- Hinge of a small lever that works an exhaust relief valve.
- Depths are from the mouth of a blind hole in an iron boss. The hole is 3.0 mm, 24 mm deep with a drill point, and tapped M4 down to 7 mm.
- A 12 mm cross hole cuts it between 7 and 19 mm. In that stands the lever's 11 mm neck, with a 3.1 mm eye.
- The far end can't be reached, and the pin must come out again for service.
- Load: 250 N across the pin, shared by both sides of the cross hole. The lever rocks 6.5 degrees.
- Hot, dry and shaken by the engine.
- 1,500 a year.

With only one end in reach, the pin has to be its own screw. It is 22 mm long and has no head. The last 4.5 mm is threaded M4, with a socket for a 2 mm hexagon key. Tightened onto the bottom of the hole, it is clamped, sits 2.2 mm below the surface and backs out with the same key. The thread ends just short of the cross hole, so the lever turns on plain pin.

The plain part is 2.97 mm, close in the boss and free in the lever's eye, with a tapered tip to find the far side of the hole. As a beam over 12 mm, it bends under 250 N × 12 / 8 = 375 N mm, or about 146 MPa.

I turn it from 420 stainless, harden it to 40 HRC against dry wear and grind the plain part.

The part in FreeCAD (millimetres):

```python
"""Pivot pin. A headless screw, tightened onto the floor of its hole by a hexagon key.

Z runs from the tip, at the floor of the hole, out to the key socket near its mouth.
"""

import FreeCAD as App
import Part
from FreeCAD import Vector
from math import cos, radians, sin

PIVOT_D, PIVOT_L, PIVOT_THREAD, PIVOT_THREAD_L, PIVOT_KEY = 3, 22, 4, 4.5, 2


def polar(r, angle):
    return r * cos(radians(angle)), r * sin(radians(angle))


def turned(points):
    """The solid of a half section (radius, z) about Z."""
    outline = [Vector(x, 0, z) for x, z in points]
    face = Part.Face(Part.makePolygon(outline + outline[:1]))
    return face.revolve(Vector(0, 0, 0), Vector(0, 0, 1), 360)


def drilled(d, depth):
    """A drilled hole down from z = 0 with its point."""
    return turned([(0, 0), (d / 2, 0), (d / 2, -depth), (0, -depth - 0.3 * d)])


r, R, z = PIVOT_D / 2 - 0.015, PIVOT_THREAD / 2, PIVOT_L - PIVOT_THREAD_L
PIVOT_PIN = [(r - 0.4, 0), (r, 1.5), (r, z), (R, z + 0.5), (R, PIVOT_L)]

KEY_CORNER_R = PIVOT_KEY / 2 / cos(radians(30))
corners = [Vector(*polar(KEY_CORNER_R, 60 * i), PIVOT_L) for i in range(6)]
key_socket = Part.Face(Part.makePolygon(corners + corners[:1])).extrude(Vector(0, 0, -PIVOT_KEY))

result = (
    turned([(0, 0), *PIVOT_PIN, (0, PIVOT_L)])
    .cut(drilled(PIVOT_KEY, PIVOT_KEY + 0.5).translated(Vector(0, 0, PIVOT_L)))
    .cut(key_socket)
    .removeSplitter()
)
Part.show(result)
```
